A vacuum door 20 mm thick swivels on two short pins, one at the middle of its upper edge and one at the lower. This part joins the door to a pin's bush. Datum: the pivot's axis, where it crosses the door's edge.

- The axis runs parallel to the door's faces, 10 mm from each.
- Bush: 10 outside, 12 long, pressed in from the edge; a thrust bearing or a collar, 19 across, bears on the face round it.
- A cover plate lies on the door's front, so nothing may stand proud there.
- The door may be pocketed from its front, but its sealing face must stay whole. A seal groove 4 deep runs there, 16 to 24 mm from the edge.
- A viewport ring begins 65 mm from the edge.
- Load: the door's 45 N along the axis, on the lower one.
- Both bushes must be in line.
- 200 a year.

The bush's axis lies in the middle of the door's thickness, where a bore straight into the edge would be hard to keep in line with its partner. A separate milled piece in a pocket solves that: its flanks place it, and both pockets can be cut in one set-up.

It has an eye and a tongue. The eye is 20 wide, 12 deep and 17 high. It leaves 2 mm of metal under the bush and ends 3 mm short of the sealing face.

The tongue is only 6.5 thick, so it passes over the seal groove with plenty of door between them. It ends in a half circle 52 mm from the edge, on which the door's weight rests. Two M4 screws hold it at 32 and 44 mm, beyond the groove, where the door is thick enough for blind threads. Their heads sink 2.5 mm, under the cover plate.

Aluminium 6061, anodised, is light and cuts cleanly.

CAD program (OpenSCAD, mm):

```openscad
// Pivot lug.

$fn = 96;

eps = 0.01;

M4_CLEAR = 4.5;
DOOR_T = 20;
PIVOT_DEPTH = 10;
LUG_W = 20;
// the lugs' tongues and eyes
LUG_L = 52;
LUG_T = 6.5;
LUG_FLOOR = 3;
LUG_R = 4;
LUG_ROOM = 0.5;
LUG_BUSH = [10, 12];  // diameter, length
LUG_SCREWS = [32, 44];
LUG_SINK = 2.5;
HEAD_ROOM = 8;

FRONT_Z = DOOR_T - PIVOT_DEPTH;

// A pivot lug's outline; y = 0 is the door's edge.
module lug_tongue() {
    translate([-LUG_W / 2, -(LUG_L - LUG_W / 2)])
        square([LUG_W, LUG_L - LUG_W / 2]);
    translate([0, -(LUG_L - LUG_W / 2)])
        circle(d = LUG_W);
}

// The outline of the lug's eye.
module lug_eye() {
    hull() {
        translate([-LUG_W / 2, -LUG_R])
            square([LUG_W, LUG_R]);
        for (x = [-1, 1])
            translate([x * (LUG_W / 2 - LUG_R), -(LUG_BUSH[1] - LUG_R)])
                circle(r = LUG_R);
    }
}

// A counterbored screw hole, down from z = 0.
module screw_hole() {
    translate([0, 0, -LUG_T - eps])
        cylinder(d = M4_CLEAR, h = LUG_T + 2 * eps);
    translate([0, 0, -LUG_SINK])
        cylinder(d = HEAD_ROOM, h = LUG_SINK + eps);
}

// The pivot's axis is y, and y = 0 the thrust face. The door's weight rests on the tongue's round end.
module pivot_lug() {
    difference() {
        union() {
            translate([0, 0, FRONT_Z - LUG_T])
                linear_extrude(LUG_T)
                    lug_tongue();
            translate([0, 0, FRONT_Z - (DOOR_T - LUG_FLOOR)])
                linear_extrude(DOOR_T - LUG_FLOOR)
                    lug_eye();
        }
        translate([0, eps, 0])
            rotate([90, 0, 0])
                cylinder(d = LUG_BUSH[0], h = LUG_BUSH[1] + 2 * LUG_ROOM + eps);
        for (y = LUG_SCREWS)
            translate([0, -y, FRONT_Z])
                screw_hole();
    }
}

pivot_lug();
```
